- Houses the belt between a vertical ball screw and a motor hung beside it, and carries that motor (0.7 kg).
- Datum: screw axis at the case's underside; x towards the motor, y back.
- Below: a bearing block with M3 threads at x ±17, y -5 and 9, and a 22 mm ring standing 2 mm proud on the axis. The case presses this ring onto the outer rings of the screw's bearings; a shim under it sets the nip at 0.02 to 0.05 mm.
- The screw's lock nut, 16 mm across, reaches up through the floor to z 5.
- Screw pulley: 26 mm over its flanges, top at z 24.5, set screws at z 9.
- Motor: 40 mm square flange, 30 mm pilot, M4 on a 46 mm circle, shaft up, nominally at x 90. The belt needs ±2 mm of adjustment.
- The motor bolts to a 6 mm plate inside, 40 wide, whose nose ends at x 117 with an M4 thread.
- A cable comb screws on the back at x 104, M3, z 9 and 20.
- Belt pull: 83 N at peak torque.
- A bar passes at x -37. The axis's front face is at y -32.
- 200 per year.

This part sets the pulley distance, so it has to be stiff and located. I mill it from solid 6061: a 160 x 56 x 26 mm tray with a 4 mm floor and 3 mm walls. A tool for a casting wouldn't pay at 200 a year. A 22 mm counterbore, 2 mm deep, centres it on the bearing ring, and its shoulder presses that ring down. The shim is chosen to suit the depth as milled, so the depth needs no close tolerance.

The motor's flange and the inner plate clamp the floor between them. The pilot and four screws pass through slots that allow 2 mm each way. The far end wall is 12 mm thick; the head of an M4 screw bears on it and draws the plate along to tension the belt.

The pocket's corners at the screw end have an 11 mm radius, which leaves metal for the lid's M3 threads. The front is flush with the axis, and the back allows 1 mm beside the plate. A 5 mm hole at z 9 lets a key reach the pulley's set screws.

The part in OpenSCAD (millimetres):

```openscad
// Belt case.

$fn = 96;
eps = 0.01;

TAP_DRILL_3 = 2.5;
CLEARANCE_3 = 3.4;
CLEARANCE_4 = 4.5;
DRILL_POINT = 118;
LEAD_IN = 0.5;

MOTOR_PILOT = 30;
MOTOR_CIRCLE = 46;
CORNERS = [45, 135, 225, 315];

BEARING_D = 22;
Z_AXIS = 32;  // height of the screw
CASE_SCREWS = [17, [27, 41]];
CLAMP_RING_PILOT = 2;  // it clamps the Z bearings and centres the belt case
BELT_CENTRES = 90;
PULLEY_Z = 6;
PULLEY_HUB = [16, 6];
CASE_X = [-26, 134];
CASE_Y = [-Z_AXIS, 24];
CASE_H = 26;
CASE_WALL = 3;
CASE_END = 12;
CASE_FLOOR = 4;
ROOM_X = [CASE_X[0] + CASE_WALL, CASE_X[1] - CASE_END];
ROOM_Y = [CASE_Y[0] + CASE_WALL, CASE_Y[1] - CASE_WALL];
ROOM_R = [11, 5.5];  // corner radii at the two ends
TENSION_TRAVEL = 2;
MOTOR_PLATE_T = 6;
TENSION_Z = CASE_FLOOR + MOTOR_PLATE_T / 2;
LID_SCREWS = [
    [CASE_X[0] + 4, CASE_Y[0] + 4],
    [CASE_X[0] + 4, CASE_Y[1] - 4],
    [CASE_X[1] - 6, CASE_Y[0] + 12],
    [CASE_X[1] - 6, CASE_Y[1] - 12]
];
LID_THREAD = 6.8;  // tapped depth
LID_DEPTH = 7.6;
MOTOR_COMB_X = 104;  // on the case's back
MOTOR_COMB_SCREWS = [9, 20];
KEY_D = 5;

module case_outline() {
    offset(r = 1) offset(delta = -1)
        translate([CASE_X[0], CASE_Y[0]])
            square([CASE_X[1] - CASE_X[0], CASE_Y[1] - CASE_Y[0]]);
}

module case_room() {
    hull()
        for (i = [0, 1], j = [0, 1])
            translate([ROOM_X[i] + (i == 0 ? 1 : -1) * ROOM_R[i],
                       ROOM_Y[j] + (j == 0 ? 1 : -1) * ROOM_R[i]])
                circle(r = ROOM_R[i]);
}

module slot(width) {
    hull()
        for (side = [-1, 1])
            translate([side * TENSION_TRAVEL, 0]) circle(d = width);
}

module case_slots() {
    translate([BELT_CENTRES, 0]) {
        slot(MOTOR_PILOT + 0.2);
        for (a = CORNERS)
            translate(MOTOR_CIRCLE / 2 * [cos(a), sin(a)]) slot(CLEARANCE_4);
    }
}

// A bored seat with a flat shoulder and a lead-in, from z = 0 up
module seat(d, depth) {
    translate([0, 0, -eps]) {
        cylinder(h = depth + eps, d = d);
        cylinder(h = LEAD_IN + eps, r1 = d / 2 + LEAD_IN + eps, r2 = d / 2);
    }
}

// Blind M3 threads, from z = 0 down
module tapped() {
    r = TAP_DRILL_3 / 2;
    rotate_extrude()
        polygon([
            [0, eps], [1.5, eps], [1.5, -LID_THREAD],
            [r, -LID_THREAD], [r, -LID_DEPTH],
            [0, -LID_DEPTH - r / tan(DRILL_POINT / 2)]
        ]);
}

// A hole through the back wall
module back_hole(x, z, d) {
    translate([x, CASE_Y[1] + eps, z]) rotate([90, 0, 0])
        cylinder(h = CASE_WALL + 2 * eps, d = d);
}

module case_holes() {
    // way
    translate([0, 0, -eps]) cylinder(h = CASE_FLOOR + 2 * eps, d = 18);

    // pilot
    seat(BEARING_D, CLAMP_RING_PILOT);

    // block
    for (y = CASE_SCREWS[1], side = [1, -1])
        translate([side * CASE_SCREWS[0], y - Z_AXIS, -eps])
            cylinder(h = CASE_FLOOR + 2 * eps, d = CLEARANCE_3);

    // lid
    for (p = LID_SCREWS)
        translate([p[0], p[1], CASE_H]) tapped();

    // comb
    for (z = MOTOR_COMB_SCREWS)
        back_hole(MOTOR_COMB_X, z, 3);

    // tension
    translate([CASE_X[1] - CASE_END - eps, 0, TENSION_Z]) rotate([0, 90, 0])
        cylinder(h = CASE_END + 2 * eps, d = CLEARANCE_4);

    // key: reaches the pulley's set screws
    back_hole(0, PULLEY_Z + PULLEY_HUB[1] / 2, KEY_D);
}

difference() {
    linear_extrude(CASE_H) case_outline();
    translate([0, 0, CASE_FLOOR])
        linear_extrude(CASE_H - CASE_FLOOR + eps) case_room();
    translate([0, 0, -eps])
        linear_extrude(CASE_FLOOR + 2 * eps) case_slots();
    case_holes();
}
```
